We need a housing for a forward-looking camera under the flat sheet floor of a desert rover. The camera is a 22 mm cube, with a lens barrel 16 mm across and 4 mm long. The floor is 1.5 mm thick. It has two 4.5 mm holes, 42 mm apart across the rover, and a 12 mm hole for the camera's 3 mm cable, 11 mm behind the line between them.

Dust and small stones come from the front, and the cable must not rub on the sheet's edge. The housing may hang down 32 mm at most, to keep ground clearance. Two are needed a year.

Two a year with a pocket, a cable channel and a bush in one piece suits printing in PA12 powder. The pod is 44 × 56 mm and hangs down 27 mm.

The camera drops into a pocket from above, 22.6 mm wide, and the floor closes it. In front, a 3 mm wall with a 14 mm window covers the edge of the 16 mm lens barrel, so the barrel cannot come out forwards. An open window lets stones under 14 mm strike the lens, and dust gets past the barrel, which has 0.6 mm of play, and on through the bush into the body. So a clear polycarbonate disc, 17.6 mm across and 2 mm thick, is sealed with neutral-cure silicone into an 18 mm seat round the window, 2 mm deep from the front. Stones press it onto the 1 mm ledge behind it, which also keeps the barrel 1 mm away from it. Sand scratches the disc in time; it is then cut out and replaced. Below the camera 4.7 mm of material takes the stones, and the lower edges have 3 mm chamfers.

Behind the pocket a channel leads the cable to an 11.5 mm bush, which stands 4 mm up through the floor's hole. It locates the pod and keeps the cable off the sheet's edge. Two 5 mm holes, 9 mm deep, take melted-in M4 inserts, so the screws go in from inside the body.

The part in FreeCAD (millimetres):

```python
"""Camera pod. Hangs under the floor, z = 0; the camera looks to the front."""

import FreeCAD as App
import Part
from FreeCAD import Vector

POD = (44, 56, 27)
POD_SCREWS = [(4, -21), (4, 21)]
CAMERA = 22
POD_BUSH_X, POD_BUSH_D, POD_BUSH_H = 15, 12, 4


def box_down(length, width, height, x, y, z):
    """Box centred on x and y, with its top at z."""
    return Part.makeBox(length, width, height, Vector(x - length / 2, y - width / 2, z - height))


def hole(d, depth, x, y, z=0):
    return Part.makeCylinder(d / 2, depth, Vector(x, y, z - depth))


part = box_down(*POD, 0, 0, 0)
part = part.makeFillet(6, [e for e in part.Edges if abs(e.CenterOfMass.z + POD[2] / 2) < 0.01])
part = part.makeChamfer(3, [e for e in part.Edges if abs(e.CenterOfMass.z + POD[2]) < 0.01])

part = part.cut(box_down(CAMERA + 4.6, CAMERA + 0.6, CAMERA + 0.3,
                         -POD[0] / 2 + 3 + (CAMERA + 4.6) / 2, 0, 0))
part = part.cut(box_down(14, 10, 16, 12, 0, -2))

# a bush that lines the floor's hole
bush = Part.makeCylinder(POD_BUSH_D / 2 - 0.25, POD_BUSH_H, Vector(POD_BUSH_X, 0, 0))
part = part.fuse(bush).removeSplitter()
part = part.cut(hole(8, POD_BUSH_H + 2, POD_BUSH_X, 0, POD_BUSH_H))

front = Vector(-POD[0] / 2, 0, -CAMERA / 2 - 0.3)
part = part.cut(Part.makeCylinder(14 / 2, 4, front, Vector(1, 0, 0)))
# seat for a clear disc, 17.6 x 2, sealed in from the front
part = part.cut(Part.makeCylinder(18 / 2, 2, front, Vector(1, 0, 0)))

for x, y in POD_SCREWS:
    part = part.cut(hole(5, 9, x, y))

result = part
Part.show(result)
```
